The baseplate is the see-through ruler of a map compass and carries everything else: it needs a millimetre rule of 100 mm or more, corner scales with 40 and 20 mm to the kilometre, a 2x magnifier and a flat map face with nothing hard proud of it. Measured from the hinge axis, which lies 9 mm above the map face, the dial's centre is 35 mm away, with a retaining ring (57 mm outside, recess 49.2 mm) on four 1.4 mm screws at 53 mm diameter and a 47.5 mm spring washer inside it; a catch's screw and 1.6 mm peg are 81.4 and 74.5 mm away. The lid's knuckles leave gaps 8.9 mm wide at the centre and 6.9 mm wide at 13 mm either side for two coiled pins, 2.75 mm across when free, and a 2.2 mm lanyard may snatch with 50 N along the plate; we make 100,000 a year for use from -20 to +50 °C.

Seeing the map through it asks for clear acrylic, moulded in a polished tool that also forms every tick. I make it 118 x 64 x 2.5 mm, with a rule that reads to 115 mm. The scales are on the map face, against parallax. The eight-sided lens lies 0.1 mm below both faces, so it doesn't scratch, but it costs one leg of the 20 mm scale its last tick.

Three knuckles reach up to the hinge axis. Their 2.55 mm bores squeeze the pins, and two side cores form them.

On the dial's side, a spigot 0.5 mm high centres the ring outside and the washer inside. Two index lines run under the dial. Counterbores 1.35 mm deep sink the 1.2 mm screw heads below the map face.

The lanyard's slot is 8 x 4.6 mm and leaves a 2.2 mm web at the plate's end. A 50 N snatch bends it to (50 x 8 / 8) / (2.5 x 2.2² / 6) = 25 MPa, well under acrylic's 70. The 2 mm ejector mark beside the slot lies 9.5 mm from the hinge axis and 17.8 mm off the centre line, which leaves 2.1 mm between it and the slot. In line with the other three, 2.7 mm from the axis, it would cut 0.13 mm into the slot, and the ejector pin would foul the slot's core.

The model, in CadQuery:

```python
"""Baseplate, map face up: z = 0 is the face that carries the dial, y = 0 the free end; the hinge axis is at y = 118, z = -6.5."""

import math
import cadquery as cq

draft, fine_draft = 1, 0.5
tick_w, tick_deep = 0.25, 0.2
plate_l, plate_w, plate_t, plate_corner = 118, 64, 2.5, 2.5
plate_z = 15.5
lens_y, lens_flats = 19, 18
lens_rim, lens_sag = 1.3, 0.5  # biconvex, about 2.5 x
rule_x, romer_x, romer_step, line_end = 31.6, 24.5, 2, 115
romers = [(1, 4.5, 40), (-1, 11, 20)]  # side, corner, one kilometre at 1:25 000 and 1:50 000
slot_at, slot_size = (-22.6, 113.5), (8, 4.6)
pip_places, pip_d = [(-17.8, 108.5), (-6.4, 115.3), (6.4, 115.3), (17.8, 115.3)], 2  # the first keeps clear of the slot's core
hinge_y, hinge_z = plate_l, (plate_z + plate_t) / 2
hinge_drop = plate_z - hinge_z
knuckle_r = 2.75
plate_knuckles = [(-16.3, -9.7), (-4.3, 4.3), (9.7, 16.3)]
post_y = 113.6
post_fillets = (4.5, 2.5, 4.5)  # each knuckle's root runs out into the plate just short of the retaining ring
hinge_bore, bore_floor = 2.55, 1.2  # each side's bore ends blind in the middle knuckle
dial_y = 83
ring_recess = 49.2
screw_circle, screws = 53, 4
spigot_bore, spigot_h, spigot_play = 47.8, 0.5, 0.1  # on the plate: centres ring and washer, and stops the capsule
index_from, index_w = 11, 0.4  # the index line runs under the capsule, up to the scale's ticks
scale_d = 39
sink_d = 4
sink_deep = 1.35
clear_d = 1.7
catch_screw_y, peg_y = 36.6, 43.5
peg_head_d = 3.2
peg_sink = 0.7
peg_clear = 1.85


def lean(height):
    return height * math.tan(math.radians(draft))


def line(x0, y0, x1, y1):
    """An engraved line along x or y."""
    dx, dy = abs(x1 - x0) or tick_w, abs(y1 - y0) or tick_w
    corner = cq.Vector((x0 + x1 - dx) / 2, (y0 + y1 - dy) / 2, plate_t - tick_deep)
    return cq.Solid.makeBox(dx, dy, tick_deep, corner)


def tangent_point(y, side):
    """Where a line from (y, 0) touches the knuckle: side 1 on the plate's side, -1 on the far side."""
    to_point = math.atan2(hinge_drop, y - hinge_y)
    angle = to_point + side * math.acos(knuckle_r / math.hypot(y - hinge_y, hinge_drop))
    return hinge_y + knuckle_r * math.cos(angle), -hinge_drop + knuckle_r * math.sin(angle)


def knuckle(x0, x1, root):
    """A knuckle and its post, with the root fillet drawn into the profile."""
    near, far_y = tangent_point(post_y, 1), plate_l - lean(plate_t)
    turn = math.atan2(-near[1], near[0] - post_y)
    root_y = post_y - root * math.tan(turn / 2)
    root_mid, root_end = [
        (root_y + root * math.sin(a), root * math.cos(a) - root) for a in (turn / 2, turn)
    ]
    post = (
        cq.Workplane("YZ", origin=(x0 - 1, 0, 0))
        .moveTo(root_y, 0)
        .threePointArc(root_mid, root_end)
        .lineTo(*near)
        .threePointArc((hinge_y, -hinge_drop - knuckle_r), tangent_point(far_y, -1))
        .lineTo(far_y, 0)
        .close()
        .extrude(x1 - x0 + 2)
    )
    sides = (
        cq.Workplane("XY")
        .center((x0 + x1) / 2, hinge_y)
        .rect(x1 - x0, 3 * hinge_drop)
        .extrude(-plate_z, taper=fine_draft)
    )
    return post.intersect(sides)


def hinge_bores(z):
    """The right and the left bore, which side cores form."""
    return [
        cq.Workplane("YZ", origin=(side * bore_floor, hinge_y, z)).circle(hinge_bore / 2).extrude(side * plate_w)
        for side in (1, -1)
    ]


def plate_marks():
    marks = [line(rule_x, mm, rule_x - (2 if mm % 5 else 3 if mm % 10 else 3.6), mm) for mm in range(2, line_end + 1)]
    for k in range(1, int(line_end * 16 / 25.4) + 1):
        marks.append(line(-rule_x, k * 25.4 / 16, (2 if k % 4 else 3 if k % 8 else 4) - rule_x, k * 25.4 / 16))
    for side, y, km in romers:
        x = side * romer_x
        marks += [line(x, y, x, line_end), line(x, y, x - side * (km + 1), y)]
        for step in range(romer_step, km + 1, romer_step):
            length = 2 if step % (2 * romer_step) else 3
            marks += [line(x, y + step, x - side * length, y + step), line(x - side * step, y, x - side * step, y + length)]
    return marks


screw_angles = [2 * math.pi * k / screws for k in range(screws)]
screw_places = [
    (screw_circle / 2 * math.cos(a), dial_y + screw_circle / 2 * math.sin(a)) for a in screw_angles
] + [(0, catch_screw_y)]

# lens hollows
lens_radius = lens_flats / 2 / math.cos(math.pi / 8)
curve = (lens_radius + 0.1) ** 2 / (2 * lens_sag)
reach = curve - lens_sag - lens_rim / 2
upper, lower = [cq.Workplane("XZ", origin=(0, 0, plate_t / 2 + z)).sphere(curve) for z in (-reach, reach)]
lens_hollows = (
    cq.Workplane("XY")
    .polygon(8, 2 * lens_radius)
    .extrude(plate_t)
    .rotate((0, 0, 0), (0, 0, 1), 22.5)
    .cut(upper.intersect(lower))
)

# plate
blank = (
    cq.Sketch()
    .push([(0, plate_l / 2)])
    .rect(plate_w, plate_l)
    .reset()
    .vertices(">Y")
    .fillet(plate_corner)
    .reset()
    .vertices("<Y")
    .fillet(0.5)
    .reset()
)
plate = cq.Workplane("XY", origin=(0, 0, plate_t)).placeSketch(blank).extrude(-plate_t, taper=draft)

for (x0, x1), root in zip(plate_knuckles, post_fillets):
    plate = plate.union(knuckle(x0, x1, root))
for bore in hinge_bores(-hinge_drop):
    plate = plate.cut(bore)

spigot = (
    cq.Workplane("XY")
    .center(0, dial_y)
    .circle(ring_recess / 2 - spigot_play)
    .circle(spigot_bore / 2)
    .extrude(-spigot_h)
)
plate = plate.union(spigot)

index_mid = (index_from + scale_d / 2) / 2
index_lines = (
    cq.Workplane("XY")
    .pushPoints([(0, dial_y - index_mid), (0, dial_y + index_mid)])
    .rect(index_w, scale_d / 2 - index_from)
    .extrude(tick_deep)
)
plate = plate.cut(index_lines).cut(lens_hollows.translate((0, lens_y, 0)))

slot = (
    cq.Workplane("XY", origin=(*slot_at, 0))
    .placeSketch(cq.Sketch().rect(*slot_size).vertices().fillet(1).reset())
    .extrude(plate_t, taper=draft)
)
plate = plate.cut(slot)

plate = (
    plate.copyWorkplane(cq.Workplane("XY", origin=(0, 0, plate_t)))
    .pushPoints(screw_places)
    .cboreHole(clear_d, sink_d, sink_deep)
    .copyWorkplane(cq.Workplane("XY", origin=(0, 0, plate_t)))
    .pushPoints([(0, peg_y)])
    .cboreHole(peg_clear, peg_head_d + 0.3, peg_sink)
)

# ejector marks
pips = cq.Workplane("XY").pushPoints(pip_places).circle(pip_d / 2).extrude(tick_deep)
plate = plate.cut(pips)

plate = plate.cut(cq.Workplane("XY").newObject(plate_marks()))

result = plate
```
